The left sandal of a powered ankle exoskeleton, size 43, must be tied to two ankle uprights, and the wearer's heel must be held between them. From the floor under the ankle's centre, the sandal's cut-back footbed lies 15.5 mm up; its recess, centred 3 mm inward, narrows to 73 mm toward toe and heel and runs from 133 mm ahead to 47 mm behind. Six 4.5 mm holes for studs go through the sole, 21 mm inward and 15 mm outward, at 112 and 45 mm ahead and 22 mm behind. The inner upright's mounting plate, 4 mm thick, stands 47.3 mm inward and opens 4° forward, with M4 holes 2 mm behind and 15 mm ahead, at heights of 33 to 69 mm in 9 mm steps. The outer plate stands 42.1 mm outward and opens 7°, with holes at 0 and 15 mm ahead, 33 to 60 mm up. Both plates are welded to the part that holds the heel, and tapped as one with it. An instep strap pulls on both sides, some 35 to 40 mm ahead and 65 to 70 mm up. The inner side alone brings in 21 N m; two are made a year, and sweat reaches them.

One sheet can be floor, both walls and heel support, so the frame is laser cut and bent from 4 mm 5052, which bends well and resists sweat. The walls follow the two mounting plates and rise from the floor through 5 mm inside radii.

Torque comes in at the inner wall and has to cross the floor to reach the sole. The floor therefore runs out in two tongues, 62 mm wide to 132 mm ahead and 54 mm wide to 46 mm behind, with six stud holes spread over its length. The tongues' roots are rounded to 6 mm, because the stress peaks there: an estimated 86 MPa at 21 N m against a yield of 193, still to be tested. That yield holds only away from the plates' welds: within about 25 mm of a weld 5052 softens to some 90 MPa, and the heel tongue's inner root lies only some 20 mm from the inner plate's lower edge. The plates must therefore be welded only above a height of 50 mm, along the top edge and the upper part of the sides; the uprights' screws reach into the wall and carry the torque.

At the back, a strip of each wall from 32 to 64 mm high curls 70° round the heel at 32 mm inside radius. The walls are tapped M4 in line with the plates' holes, both in one pass after welding so that the threads run on, and each has a hole for a self-clinching stud for the instep strap. Such an M4 stud needs about 7.2 mm from its hole's centre to the sheet's edge. The inner wall's sloping top edge therefore runs 7.5 mm from the hole; cut 2.4 mm lower, it would leave only 5.1 mm. The designer of the foam pad inside this wall is asked to carry the pad up to the same edge, 2.4 mm further than the lower cut would need.

The model, in build123d:

```python
"""Heel frame left."""

from collections import namedtuple
from math import acos, atan2, copysign, cos, degrees, radians, sin
from build123d import *

ANKLE_Z = 102
FLEX_YAW, FLEX_DROOP = 4, 13  # the flexion axis' outer end lies further back, and lower
PITCH = {2: 0.4, 2.5: 0.45, 3: 0.5, 4: 0.7, 5: 0.8}
WASHER = {3: (3.2, 7, 0.5), 4: (4.3, 9, 0.8)}  # ISO 7089
STUD_HOLE = 4
WEB_T = 1.5
ARM_FACE = -58
ARM_WALL = 4
OUTER_ARM = (47.5, 66.5)
SHIM_T = 0.5
GEAR_X = ARM_FACE + ARM_WALL + SHIM_T
FORK_X = OUTER_ARM[0] + ARM_WALL
UPRIGHT_T = 6
UPRIGHT_BEND_R = 10
UPRIGHT_KINK = 19
UPRIGHT_ROWS = {"inner": [(y, z) for y in (2, -15) for z in (33, 42, 51, 60, 69)], "outer": [(y, z) for y in (0, -15) for z in (33, 42, 51)]}
MOUNT_T = 4
MOUNT_ROWS = {"inner": UPRIGHT_ROWS["inner"], "outer": [(y, z) for y in (0, -15) for z in (33, 42, 51, 60)]}
FRAME_T, FRAME_BEND_R, FRAME_Y, FRAME_Z = 4, 5, (-97, 20), 15.5
WALL_SPLAY = {"inner": -4, "outer": 7}  # the walls open toward the forefoot
WALL_TOP = {"inner": [(-97, 44, 12), (-86, 80, 6), (-66, 79, 4), (-57, 67, 3), (-34, 86, 8), (20, 84, 3)], "outer": [(-97, 36, 12), (-52, 60, 12), (-32, 76, 8), (20, 68, 3)]}  # y, z, corner; the slopes keep 7.2 or more from the instep studs' centres
WING_LEAD, WING_R, WING_TURN, WING_END, WING_Z = 6, 32, 70, 4, (32, 64)  # two padded wings hold the heel
TONGUES, TONGUE_W, HEEL_TONGUE_W, TONGUE_CORNER, TONGUE_ROOT = (-132, 46), 62, 54, 18, 6  # the drive's torque enters the floor at the tongues' roots
SOLE_STUDS = [(x, y) for x in (-21, 15) for y in (-112, -45, 22)]
INSTEP_CROWN = (-60, 95)
INSTEP_RISE = 50
INSTEP_SCREWS = {"inner": 32, "outer": 40}  # below the crown
Hole = namedtuple("Hole", "at way d depth kind mouth")


def holes(places, way, d, depth, kind="drill", mouth=0):
    """Holes that enter at places and run along way. kind: drill, flat, ream, bore, tap (through) or blind (tapped); mouth: a 90 degree countersink."""
    return [Hole(Vector(at), Vector(way).normalized(), d, depth, kind, mouth) for at in places]


def core_depth(hole):
    return hole.depth + 2.5 * PITCH[hole.d]


def cut(table):
    """Cuts a table of holes into the part that is being built."""
    up = (Align.CENTER, Align.CENTER, Align.MIN)
    for hole in table:
        with Locations(Plane(hole.at, z_dir=hole.way).location):
            Cylinder(hole.d / 2, hole.depth, align=up, mode=Mode.SUBTRACT)
            if hole.kind == "blind":
                Cylinder((hole.d - PITCH[hole.d]) / 2, core_depth(hole), align=up, mode=Mode.SUBTRACT)
            if hole.mouth:
                Cone(hole.mouth / 2, hole.d / 2, (hole.mouth - hole.d) / 2, align=up, mode=Mode.SUBTRACT)


def polar(r, angle, about=(0, 0)):
    return about[0] + r * cos(radians(angle)), about[1] + r * sin(radians(angle))


def face_of(corners):
    """A face through corners (x, y) or (x, y, radius)."""
    with BuildSketch() as sketch:
        with BuildLine():
            Polyline([c[:2] for c in corners], close=True)
        make_face()
        for corner in corners:
            if len(corner) > 2:
                fillet(sketch.vertices().sort_by_distance((*corner[:2], 0))[0], corner[2])
    face = sketch.face()
    return face if face.normal_at().Z > 0 else -face


def handed(part, hand, about=Plane.YZ):
    return part if hand > 0 else mirror(part, about)


def along(at, way, x=None):
    return Plane(at, x_dir=x, z_dir=way).location


def point(frame, *at):
    return (frame * Pos(*at)).position


ANKLE_ON_FOOT = Pos(0, 0, ANKLE_Z) * Rot(0, 0, FLEX_YAW) * Rot(0, FLEX_DROOP, 0)
X, Y, Z = Vector(1, 0, 0), Vector(0, 1, 0), Vector(0, 0, 1)
ACROSS_WALL = {side: point(ANKLE_ON_FOOT.inverse(), *polar(1, splay), ANKLE_Z) for side, splay in WALL_SPLAY.items()}  # in the ankle's frame
KINK = {side: degrees(acos(way.X)) for side, way in ACROSS_WALL.items()}  # brings an upright parallel to its wall
KINK_L = {side: radians(kink) * (UPRIGHT_BEND_R + 0.43 * UPRIGHT_T) for side, kink in KINK.items()}
UPRIGHT_X = {"inner": GEAR_X, "outer": FORK_X + SHIM_T}
INWARD = {"inner": 1, "outer": -1}


def upright_place(side):
    """On the ankle: the pivot at the origin, x down the upright and square to its bend, z toward the foot's outer side."""
    return along((UPRIGHT_X[side], 0, 0), X, (0, -ACROSS_WALL[side].Y, -ACROSS_WALL[side].Z))


def upright_bend(side, share):
    """Carries the flat blank to where it lies after that share of the bend."""
    above = UPRIGHT_T + UPRIGHT_BEND_R
    return Pos(UPRIGHT_KINK, 0, above) * Rot(0, -KINK[side] * share, 0) * Pos(-UPRIGHT_KINK - KINK_L[side] * share, 0, -above)


def upright_leg(side):
    return ANKLE_ON_FOOT * upright_place(side) * upright_bend(side, 1)


def wall_place(side):
    """On the foot: the outside of a wall of the heel frame is x = 0, and y runs along it."""
    wall = Plane(upright_leg(side)).offset(UPRIGHT_T + MOUNT_T if side == "inner" else -MOUNT_T)
    return Pos(wall.origin.dot(wall.z_dir) / wall.z_dir.X, 0, 0) * Rot(0, 0, WALL_SPLAY[side])


WALLS = {side: wall_place(side) for side in INWARD}
FRAME_MIDDLE = round(sum(wall.position.X for wall in WALLS.values()) / 2)
WALL_FOOT = FRAME_Z + FRAME_T + FRAME_BEND_R
FLOOR_EDGE = {side: [tuple(point(wall, INWARD[side] * (FRAME_T + FRAME_BEND_R), y))[:2] for y in FRAME_Y] for side, wall in WALLS.items()}  # where the bends begin: front, rear
INSTEP = Rot(0, 0, sum(WALL_SPLAY.values()) / 2) * along((0, *INSTEP_CROWN), (0, -sin(radians(INSTEP_RISE)), -cos(radians(INSTEP_RISE))), X)  # y points out through the strap's crown


def instep_anchor(side):
    """In the strap's plane: its middle at the stud, a washer off the wall, and the angle at which it runs up the wall."""
    wall, below = INSTEP.inverse() * WALLS[side], -INSTEP_SCREWS[side]
    middle, normal = point(wall, -INWARD[side] * (WASHER[4][2] + WEB_T / 2), 0), Plane(wall).x_dir
    return ((middle.dot(normal) - below * normal.Y) / normal.X, below), 90 + degrees(atan2(normal.Y, normal.X))


INSTEP_HOLE = {side: tuple(point(wall.inverse() * INSTEP, *instep_anchor(side)[0]))[1:] for side, wall in WALLS.items()}


def wall_holes(side, places, d, kind="drill"):
    return holes([point(WALLS[side], 0, *at) for at in places], Plane(WALLS[side]).x_dir * INWARD[side], d, FRAME_T, kind)


FRAME_HOLES = holes([(x, y, FRAME_Z + FRAME_T) for x, y in SOLE_STUDS], -Z, STUD_HOLE, FRAME_T) + [
    hole for side in WALLS for hole in wall_holes(side, MOUNT_ROWS[side], 4, "tap") + wall_holes(side, [INSTEP_HOLE[side]], STUD_HOLE)
]


def frame_floor():
    """The flat that lies on the sole, between the two bends."""
    (inner_front, inner_rear), (outer_front, outer_rear) = FLOOR_EDGE.values()

    def tongue(start, end, tip, wide):
        a, b = (FRAME_MIDDLE + copysign(wide / 2, at[0]) for at in (start, end))
        return [start, (a, start[1], TONGUE_ROOT), (a, tip, TONGUE_CORNER), (b, tip, TONGUE_CORNER), (b, end[1], TONGUE_ROOT), end]

    return face_of(tongue(inner_front, outer_front, TONGUES[0], TONGUE_W) + tongue(outer_rear, inner_rear, TONGUES[1], HEEL_TONGUE_W))


def frame_wall(side):
    """A side wall in (y, z), up to where its wing starts to curl round the heel."""
    return face_of([(FRAME_Y[0], WALL_FOOT), (FRAME_Y[1], WALL_FOOT), (FRAME_Y[1], WING_Z[0]), (FRAME_Y[1] + WING_LEAD, WING_Z[0]), (FRAME_Y[1] + WING_LEAD, WING_Z[1]), (FRAME_Y[1], WING_Z[1]), *WALL_TOP[side][::-1]])


def bent_wall(side):
    s = INWARD[side]
    with BuildPart() as wall:
        extrude(Plane.YZ * frame_wall(side), FRAME_T, dir=X * s)
        foot = Plane.XY.offset(WALL_FOOT) * face_of([(0, FRAME_Y[0]), (s * FRAME_T, FRAME_Y[0]), (s * FRAME_T, FRAME_Y[1]), (0, FRAME_Y[1])])
        revolve(foot, Axis((s * (FRAME_T + FRAME_BEND_R), 0, WALL_FOOT), -Y * s), 90)
        root = Plane.XZ.offset(-FRAME_Y[1] - WING_LEAD) * face_of([(0, WING_Z[0]), (s * FRAME_T, WING_Z[0]), (s * FRAME_T, WING_Z[1]), (0, WING_Z[1])])
        curl = Axis((s * (FRAME_T + WING_R), FRAME_Y[1] + WING_LEAD, 0), -Z * s)
        revolve(root, curl, WING_TURN)
        extrude(root.rotate(curl, WING_TURN), WING_END, dir=Y.rotate(Axis(Vector(), -Z * s), WING_TURN))
    return wall.part


hand = 1

with BuildPart() as frame:
    extrude(Pos(0, 0, FRAME_Z) * frame_floor(), FRAME_T)
    for side, wall in WALLS.items():
        add(wall * bent_wall(side))
    cut(FRAME_HOLES)

result = handed(frame.part, hand)
```
